- Mounts an upright gear reducer on a robot's carriage and lets the fitter set how deeply its pinion meshes with a rack.
- Datum: the reducer's axis.
- Reducer, above: 50 mm pilot, 3 mm high; four M5 threads, 12 mm deep, on a 49.5 mm square; body 62 mm square.
- Carriage, below: 12.7 mm aluminium plate with an 84 mm round opening on the axis; it can be tapped.
- Adjustment: at least 1 mm toward the rack and 1 mm away from it.
- Load at the pinion, about 38 mm below the reducer's face: 750 N along the rack, 273 N away from it.
- Room: 120 x 120 mm around the axis.
- Needed: 300 a year.

The mesh is set by sliding the whole drive, so the plate has four slots for M6 screws, all pointing at the rack. They give 1.5 mm each way. The 750 N drive force pushes across the slots, and the 273 N that parts the teeth lies along them. The screws have 0.3 mm of play to either side in the slots, so the flanks touch only after a slip, and clamping must hold both forces: 798 N together, or 200 N a screw. The drive force also acts 24 mm from the axis and turns the plate with 18 N m, which adds 83 N a screw. At a friction of 0.15, 283 N takes 1.9 kN of preload; an M6 screw of class 8.8 gives about 9 kN.

Each M6 screw has a flat steel washer under its head, 12 mm wide and 1.6 mm thick. A bare 10 mm head bears on only about 25 mm² in the middle of a slot and 31 mm² at its ends, so 9 kN presses with 290 to 360 MPa on aluminium that yields at about 275 MPa. The washer bears on about 59 mm² and brings that down to 153 MPa. With it, the 16 mm screws still reach 8 mm into the carriage plate.

The plate is 110 x 86 mm, cut by laser from 6.35 mm 6061-T6. The slots stand at 45 and 30 mm from the axis, on solid metal outside the 84 mm opening.

The reducer's four screws come from below. Their heads reach 39.3 mm from the axis, so they hang inside the opening and still clear it after a 1.5 mm shift.

A laser edge is too rough to centre the reducer. The 50 mm pilot is therefore bored on the mill.

The model, in build123d:

```python
"""Motor plate."""

from collections import namedtuple
from build123d import *

UP = (0, 0, 1)
DOWN = (0, 0, -1)
RIGHT = (1, 0, 0)
BOTH = (-1, 1)
CLEARANCE = {3: 3.4, 4: 4.5, 5: 5.5, 6: 6.6, 8: 9, 10: 11, 16: 17.5}
Screws = namedtuple("Screws", "kind d length way points washer", defaults=[False])  # points: where the heads bear; way: where the shanks point


def level(x=0, y=0, z=0):
    """Seat of a piece that lies flat."""
    return Plane((x, y, z), RIGHT, UP)


WALL = 6.35
MOTOR_X = 10
MOTOR_Y = 10
PILOT_D = 50
BOLT_SQUARE = 49.5
MESH_TRAVEL = 3
MOTOR_PLATE_AT = level(MOTOR_X, MOTOR_Y, WALL / 2)
REDUCER_SCREWS = Screws("Cap", 5, 16, UP, [(MOTOR_X + a * BOLT_SQUARE / 2, MOTOR_Y + b * BOLT_SQUARE / 2, 0) for a in BOTH for b in BOTH])
MOTOR_PLATE_SCREWS = Screws("Cap", 6, 16, DOWN, [(MOTOR_X + 45 * a, MOTOR_Y + 30 * b, WALL) for a in BOTH for b in BOTH])


def thick(thickness, mode=Mode.ADD):
    """Extrudes the last sketch evenly to both sides."""
    extrude(amount=thickness / 2, both=True, mode=mode)


def holes(d, *centres):
    """Round holes in the open sketch."""
    with Locations(*centres):
        Circle(d / 2, mode=Mode.SUBTRACT)


def boss(d, length, way, *starts, mode=Mode.ADD):
    with Locations(*[Plane(start, z_dir=way) for start in starts]):
        Cylinder(d / 2, length, align=(Align.CENTER, Align.CENTER, Align.MIN), mode=mode)


def bore(d, depth, way, *starts):
    boss(d, depth, way, *starts, mode=Mode.SUBTRACT)


def seen_from(seat, screws):
    """Way and head points of a set of screws, in the coordinates of the piece on that seat."""
    return seat.to_local_coords(seat.origin + Vector(screws.way)), [seat.to_local_coords(Vector(p)) for p in screws.points]


def clear(seat, *sets):
    for screws in sets:
        way, heads = seen_from(seat, screws)
        bore(CLEARANCE[screws.d], screws.length, way, *heads)


with BuildPart() as plate:
    with BuildSketch():
        RectangleRounded(110, 86, 5)
        holes(PILOT_D, (0, 0))
        with Locations(*[(p.X, p.Y) for p in seen_from(MOTOR_PLATE_AT, MOTOR_PLATE_SCREWS)[1]]):
            SlotCenterToCenter(MESH_TRAVEL, CLEARANCE[6], rotation=90, mode=Mode.SUBTRACT)  # sets the pinion's backlash; a flat washer, 12 x 1.6, goes under each head
    thick(WALL)
    clear(MOTOR_PLATE_AT, REDUCER_SCREWS)

result = plate.part
```
